A lift table's handwheel sits on a 16 mm steel shaft that comes out through a 26 mm hole in the column's 2 mm sheet front, and this part must steady the shaft there. The sheet ends 37 mm above the shaft's axis, where a rail of the column lies 2 mm behind the sheet's front face. It has three 4.5 mm holes on an 86 mm circle about the shaft, one of them straight below it; the wheel, 92 mm across, starts 13 mm in front of the sheet. The shaft is turned slowly by hand, and someone may lean on the wheel with 100 N. One goes on each of 120 tables a year.

Turning by hand is slow and the load light, so the shaft can run straight in a bore, without a bearing insert. Even twice the 100 N, to allow for the wheel's overhang, makes only 1.1 MPa on 16 x 11.5 mm. The bore is 16.1 mm.

A 2 mm sheet would flex if the shaft leaned on it near the hole. The collar is therefore a disc of 104 mm, screwed on at 43 mm radius, which spreads the load over the sheet. It is 12 mm thick, which gives the bore its length and leaves 1 mm to the wheel. Its top stands 15 mm past the sheet's upper edge, 2 mm clear of the rail; the two upper screws sit 15.5 mm below that edge, so all three hold in the sheet.

I turn it from aluminium 6061-T6 and anodise it black. Three 4.5 mm holes have counterbores 4.5 mm deep that hide the M4 heads, since fingers pass behind the wheel's rim, and the front edge is bevelled by 2 mm for the same reason. The screws go through to nuts behind the sheet, which is too thin to tap.

CAD program (build123d, mm):

```python
"""Shaft collar."""

import math
from typing import NamedTuple
from build123d import *

CENTRE = ((0, 0),)
PITCH = {3: 0.5, 4: 0.7, 5: 0.8, 6: 1, 8: 1.25, 10: 1.5, 11: 0.75, 12: 1.75, 14: 1, 16: 2, 20: 1.5, 22: 1, 24: 1, 25: 1.5, 30: 1, 32: 1, 36: 1.5}  # M11, M14, and from M20 on, fine threads
CLEAR = {3: 3.4, 4: 4.5, 5: 5.5, 6: 6.6, 8: 9, 10: 11, 12: 13.5, 16: 17.5}
LEAD_IN = 0.6


def on_z(z, x=0, y=0, way=1):
    return Plane((x, y, z), x_dir=(1, 0, 0), z_dir=(0, 0, way))


def polar(radius, angle):
    return radius * math.cos(math.radians(angle)), radius * math.sin(math.radians(angle))


def ring(pcd, count, start=0):
    return tuple(polar(pcd / 2, start + 360 * k / count) for k in range(count))


def corners(w, h, x=0, y=0):
    return tuple((x + i * w / 2, y + j * h / 2) for i, j in ((-1, -1), (1, -1), (1, 1), (-1, 1)))


class Cut(NamedTuple):
    """A machined feature. face: all over the plane is taken off, depth high; bore, seat (H7, with a lead-in), pocket, sink (a counterbore), drill, ream, tap: depth under the plane."""
    kind: str
    plane: Plane
    size: object  # a diameter, or (width, height, corner radius)
    depth: float
    spots: tuple = CENTRE


COLLAR_D = 104
COLLAR_T = 12
COLLAR_HOLES = ring(86, 3, 30)


def outline(points):
    """A face from corners (x, y) or (x, y, radius)."""
    with BuildSketch() as sketch:
        Polygon(*[p[:2] for p in points], align=None)
        for p in points:
            if len(p) > 2 and p[2]:
                fillet(sketch.vertices().sort_by_distance((p[0], p[1], 0))[0], p[2])
    face = sketch.sketch.face()
    return face if face.normal_at().Z > 0 else -face


def oblong(w, h, r=0, x=0, y=0):
    return outline([(*p, r) for p in corners(w, h, x, y)])


def turned(profile, plane=Plane.XY):
    """Corners (diameter, z) or (diameter, z, radius) turned about the plane's normal."""
    return plane.location * Solid.revolve(Plane.XZ * outline([(p[0] / 2, *p[1:]) for p in profile]), 360, Axis.Z)


def machine(cuts):
    """Takes the machined features off the piece that is being built."""
    for kind, plane, size, depth, spots in cuts:
        low, high = (0, depth) if kind == "face" else (-depth, 0)
        if kind == "tap":
            core, floor = size - PITCH[size], low - 3 * PITCH[size]
            tool = turned([(0, floor), (core, floor), (core, low), (size, low), (size, 0), (0, 0)])
        elif kind == "seat":
            tool = turned([(0, low), (size, low), (size, -LEAD_IN), (size + 2 * LEAD_IN, 0), (0, 0)])
        elif isinstance(size, tuple):
            tool = Solid.extrude(Pos(0, 0, low) * oblong(*size), (0, 0, depth))
        else:
            tool = Solid.make_cylinder(size / 2, depth, Plane.XY.offset(low))
        add([plane.location * Pos(*spot) * tool for spot in spots], mode=Mode.SUBTRACT)


def half(profile):
    """The half section of a turned piece, from corners (diameter, z)."""
    return Plane.XZ * outline([(p[0] / 2, *p[1:]) for p in profile])


COLLAR_PROFILE = [(16.1, 0), (COLLAR_D, 0), (COLLAR_D, COLLAR_T - 2), (COLLAR_D - 4, COLLAR_T), (17, COLLAR_T), (16.1, COLLAR_T - 0.5)]
COLLAR_CUTS = [Cut("sink", on_z(COLLAR_T), 8, 4.5, COLLAR_HOLES), Cut("drill", on_z(COLLAR_T), CLEAR[4], COLLAR_T + 1, COLLAR_HOLES)]
profile = COLLAR_PROFILE
cuts = COLLAR_CUTS

with BuildPart() as piece:
    revolve(half(profile), Axis.Z)
    machine(cuts)

result = piece.part
```
